When the user of a pull-cord chopper lets the handle go back, a spring must rewind the reel and gather the cord.

- It sits in a round barrel, 44 mm inside and 6.45 mm deep, that turns on a fixed post 9.8 mm across.
- The post is a tube with a bore of 6.3 mm, and has a slot 1.8 mm wide through its wall, open toward the middle. The barrel's wall, 1.8 mm thick, has a slot of the same width.
- A full pull turns the barrel 5.5 times. The spring is wound 3.5 turns beforehand, and at least one more turn must remain before it binds.
- Torque: at least 15 N mm with the cord in, at most 70 N mm with it all out.
- It must stand 10,000 pulls in a damp kitchen.
- Quantity: 500,000 a year.

Nine turns in a flat room call for a spiral strip. I use stainless 301, 0.25 mm thick and 6 mm wide, which leaves 0.45 mm in the barrel's depth. About 1,570 mm of it gives 190,000 × 6 × 0.25³ / (12 × 1,570) = 0.95 N mm per radian, or 6 N mm a turn. That makes 21 N mm after 3.5 turns and 53 N mm after nine. The stress is then 6 × 53 / (6 × 0.25²) = 850 MPa, which hard-rolled 301 carries.

The strip lies in 18.5 open turns at 0.92 mm pitch. Wound solid on the post it would make about 29, so even with nine turns added it has more than one left.

Each end is a hook, bent at 1.15 mm radius, over four thicknesses, so that it doesn't crack. One drops into the post's slot and the other grips the barrel's wall. The strip is coiled from the inner end and then stress relieved.

The model, in FreeCAD:

```python
"""Return spring."""

import FreeCAD as App
import Part
from FreeCAD import Vector

strip_t, strip_w, coils, coil_r, coil_pitch = 0.25, 6, 18, 5.2, 0.92
hook_r = 1.15
hook_l = (0.7, 2)


def spring_radii():
    """Centre-line radius of each half turn, from the post outward."""
    return [coil_r + k * coil_pitch / 2 for k in range(2 * coils + 1)]


def half_circle(start, end, side):
    """Half circle between two points level in Y, bulging to +Y (side 1) or -Y (side -1)."""
    middle = (start + end) * 0.5 + Vector(0, side * (end - start).Length / 2, 0)
    return Part.Arc(start, middle, end).toShape()


# A spiral strip with a hook at each end, which pulling winds tighter
radii = spring_radii()
ends = [coil_r - 2 * hook_r, coil_r, *[k % 2 * coil_pitch / 2 - (-1) ** k * r for k, r in enumerate(radii)], -radii[-1] - 2 * hook_r]
left = [Vector(x + (-1) ** k * strip_t / 2, 0, 0) for k, x in enumerate(ends)]
right = [Vector(x - (-1) ** k * strip_t / 2, 0, 0) for k, x in enumerate(ends)]
inner_tip = Vector(0, hook_l[0], 0)
outer_tip = Vector(0, hook_l[1], 0)

# Out along the left face of the strip, round its tip, and back along the right face
outline = [Part.LineSegment(left[0] + inner_tip, left[0]).toShape()]
for k in range(len(ends) - 1):
    outline.append(half_circle(left[k], left[k + 1], -(-1) ** k))
outline += [
    Part.LineSegment(left[-1], left[-1] + outer_tip).toShape(),
    half_circle(left[-1] + outer_tip, right[-1] + outer_tip, 1),
    Part.LineSegment(right[-1] + outer_tip, right[-1]).toShape(),
]
for k in reversed(range(len(ends) - 1)):
    outline.append(half_circle(right[k + 1], right[k], -(-1) ** k))
outline += [
    Part.LineSegment(right[0], right[0] + inner_tip).toShape(),
    half_circle(right[0] + inner_tip, left[0] + inner_tip, 1),
]
spring = Part.Face(Part.Wire(outline)).extrude(Vector(0, 0, strip_w))

result = spring
Part.show(result)
```
